- Guides a 2 mm stainless wire rope that lifts the upper stage of a camera mast. The rope comes up on one side, goes half round and runs down on the other.
- Datum: the sheave's axis and mid-plane.
- The rope's two runs are 24 mm either side of the axis, in the mid-plane.
- Fixed axle: stainless steel, 11.9 mm diameter, with 10.8 mm free between its head and the mast wall.
- A fixed keeper of 27.5 mm inside radius covers the upper half and must stop the rope from jumping out.
- Load on the axle: 150 N while lifting; 920 N if the mast jams and the motor pulls at its peak.
- About 20 rpm for a few seconds at a time. No lubrication, no room for service.
- 200 a year.

At 20 rpm and without grease, the sheave can run straight on its axle if it is made of acetal. A ball bearing would add a part and gain little. Bored 12 mm and 10 mm wide, of which 9 mm bears between the chamfers, it sees 150/108 = 1.4 N/mm² in use and 8.5 in a jam, which acetal stands for a moment.

The rope's runs fix the groove: its floor is at 23 mm radius, so the rope's centre runs at 24. That bends the rope round 24 times its own diameter. The groove is 2.2 mm wide with a round floor, which supports the rope without pinching it.

The rim is 54 mm across, so the groove is 4 mm deep and the keeper clears the rim by 0.5 mm. A 2 mm rope can't pass that gap. The width leaves 0.8 mm of end play. Everything is round, so the sheave is turned from rod in one clamping, groove included, with 0.5 mm chamfers at its corners.

The model, in CadQuery:

```python
"""Sheave."""

import cadquery as cq

LEAD_IN = 0.5
SHEAVE_R = 24
SHEAVE_RIM = 27
SHEAVE_W = 10
SHEAVE_BORE = 12
ROPE_D = 2


def make_sheave():
    r, half = ROPE_D / 2 + 0.1, SHEAVE_W / 2
    sheave = (
        cq.Workplane("XY", origin=(0, 0, -half))
        .circle(SHEAVE_RIM)
        .circle(SHEAVE_BORE / 2)
        .extrude(SHEAVE_W)
        .edges("%CIRCLE")
        .chamfer(LEAD_IN)
    )
    groove = (  # the rope's groove
        cq.Workplane("XZ")
        .pushPoints([(SHEAVE_R - ROPE_D / 2 + 5, 0)])
        .slot2D(10, 2 * r)
        .revolve(360, (0, 0), (0, 1))
    )
    return sheave.cut(groove)


result = make_sheave()
```
